- Parks a capillary probe upright at the side of a lab sampler. The user lifts it out with one hand and drops it back, several times a day.
- Stands on a flat bar 30 mm wide and 10 thick, which has one hole of 4.5 and can be reached from below.
- Probe: a round stem 9.8 thick. When parked, its foot is 22 above the bar. A flange 22 across starts 97 above the bar.
- The grip must stay loose, but the probe may not lean more than 1 at its top, 106 above the bar.
- No load beyond the probe's weight and a knock by hand.
- Splashed with solvent now and then.
- Yearly number: 500.

A loose fit that still keeps the probe upright needs guided length. The bore is 10, so the stem has 0.2 of play, and it guides the stem from 22 to 40 above the bar. Over those 18 the play lets the top lean by 0.1 + 0.2 x 66 / 18 = 0.8, within the 1 allowed. That leaves little for tolerances, as 0.24 of play already gives 1. So the bore is held to 10 to 10.015, and the stem must be 9.785 to 9.8: at most 0.23 of play, and a lean of 0.115 + 0.23 x 66 / 18 = 0.96.

Above 40 the bore widens to 16 up to the rim at 52, and the rim has a notch 5 wide and 3 deep across it. The outside is 22, the same as the probe's flange, and fits the 30 wide bar.

The lowest 22 stay solid. They set the height of the probe's foot and leave ample depth for one M4 thread, so a single screw from under the bar holds the sleeve.

Aluminium bar is turned and drilled from the top, then tapped from below; the mill only cuts the notch. A boring tool finishes the 10 bore and its flat floor on the lathe, since a drill can cut 0.1 too wide, which would let the top lean by 0.15 + 0.3 x 66 / 18 = 1.25. Anodising protects it against splashes.

CAD program (build123d, mm):

```python
"""Probe sleeve."""

from dataclasses import dataclass, replace
from build123d import *

RIGHT = (1, 0, 0)
BACK = (0, 1, 0)
UP = (0, 0, 1)
CUT = Mode.SUBTRACT
PITCH = {2: 0.4, 2.5: 0.45, 3: 0.5, 4: 0.7, 5: 0.8, 6: 1.0}
HIGH_THUMB = "knurled thumb screw with high head"


@dataclass(frozen=True)
class Fixing:
    """A pattern of screws. The points lie on the tapped face, the shanks point along way, and the heads bear grip before it."""
    standard: str
    d: float
    length: float
    grip: float
    way: tuple
    points: tuple

    def moved(self, place):
        return replace(self, way=way_of(place, self.way), points=[spot(place, p) for p in self.points])


def spot(place, point):
    """Where a point of a frame lies outside it."""
    return tuple(round(v, 4) + 0.0 for v in (place * Pos(*point)).position)


def way_of(place, way=UP):
    """Where a direction of a frame points outside it."""
    return spot(Location((0, 0, 0), place.orientation), way)


def on(point, way, across=None):
    """A place whose z points along way."""
    return Plane(point, x_dir=across or (BACK if abs(way[0]) > 0.9 else RIGHT), z_dir=way).location


def span(half, centre=0):
    return centre - half, centre + half


BAR_T = 10
SLEEVE_OD, SLEEVE_H, SLEEVE_BORE, SLEEVE_STEP, SLEEVE_FLOOR, SLEEVE_NOTCH, STEM_D = 22, 52, 16, 40, 22, (5, 3), 10
PROBE_FIX = Fixing(HIGH_THUMB, 4, 16, BAR_T, UP, [(0, 0, 0)])


def outline(*corners):
    """A polygon; a third number rounds that corner."""
    with BuildSketch(mode=Mode.PRIVATE) as sketch:
        Polygon(*[c[:2] for c in corners], align=None)
        for c in corners:
            if len(c) > 2:
                fillet(sketch.vertices().sort_by_distance((*c[:2], 0))[0], c[2])
    return sketch.sketch


def block(x, y, z, mode=Mode.ADD):
    with Locations((sum(x) / 2, sum(y) / 2, sum(z) / 2)):
        Box(*(abs(b - a) for a, b in (x, y, z)), mode=mode)


def turned(*corners, mode=Mode.ADD):
    """Revolves (radius, z) corners about z."""
    revolve(Plane.XZ * outline(*corners), Axis.Z, mode=mode)


def hole(points, way, d, depth, through=False, ream=False, flat=False, tap=0, tap_depth=0, pitch=0, sink=0, bore=0, bore_depth=0):
    """Holes from the points along way; sink is a countersink's diameter, bore a counterbore's; through, ream, flat and pitch say how they are finished."""
    corners = [(0, 0)]
    if bore:
        mouth = [(sink / 2, 0), (bore / 2, (sink - bore) / 2)] if sink else [(bore / 2, 0)]
        corners += [*mouth, (bore / 2, bore_depth), (d / 2, bore_depth)]
    elif sink:
        corners += [(sink / 2, 0), ((tap or d) / 2, (sink - (tap or d)) / 2)]
    elif tap and tap_depth < depth:
        corners += [(tap / 2, 0), (tap / 2, tap_depth), (d / 2, tap_depth)]
    else:
        corners += [((tap or d) / 2, 0)]
    corners += [(corners[-1][0], depth), (0, depth)]
    cutter = revolve(Plane.XZ * outline(*corners), Axis.Z, mode=Mode.PRIVATE)
    with Locations(*[on(p, way) for p in points]):
        add(cutter, mode=CUT)


def tapped(points, way, d, depth, through=False, pitch=0):
    pitch = pitch or PITCH[d]
    hole(points, way, round(d - pitch, 2), depth + (0 if through else round(1.6 * pitch, 1)), through, tap=d, tap_depth=depth, pitch=pitch)


def tap(fixing, through=0, only=lambda p: True):
    """The threads that a fixing's screws go into; through is the wall that they pass."""
    depth = through or round(fixing.length - fixing.grip + 1.6 * PITCH[fixing.d], 1)
    tapped([p for p in fixing.points if only(p)], fixing.way, fixing.d, depth, bool(through))


r, bore = SLEEVE_OD / 2, SLEEVE_BORE / 2
with BuildPart() as sleeve:
    turned((0, 0), (r - 0.5, 0), (r, 0.5), (r, SLEEVE_H - 0.5), (r - 0.5, SLEEVE_H), (bore, SLEEVE_H), (bore, SLEEVE_STEP), (STEM_D / 2, SLEEVE_STEP), (STEM_D / 2, SLEEVE_FLOOR), (0, SLEEVE_FLOOR))
    block(span(SLEEVE_OD), span(SLEEVE_NOTCH[0] / 2), (SLEEVE_H - SLEEVE_NOTCH[1], SLEEVE_H), CUT)
    tap(PROBE_FIX)

result = sleeve.part
```
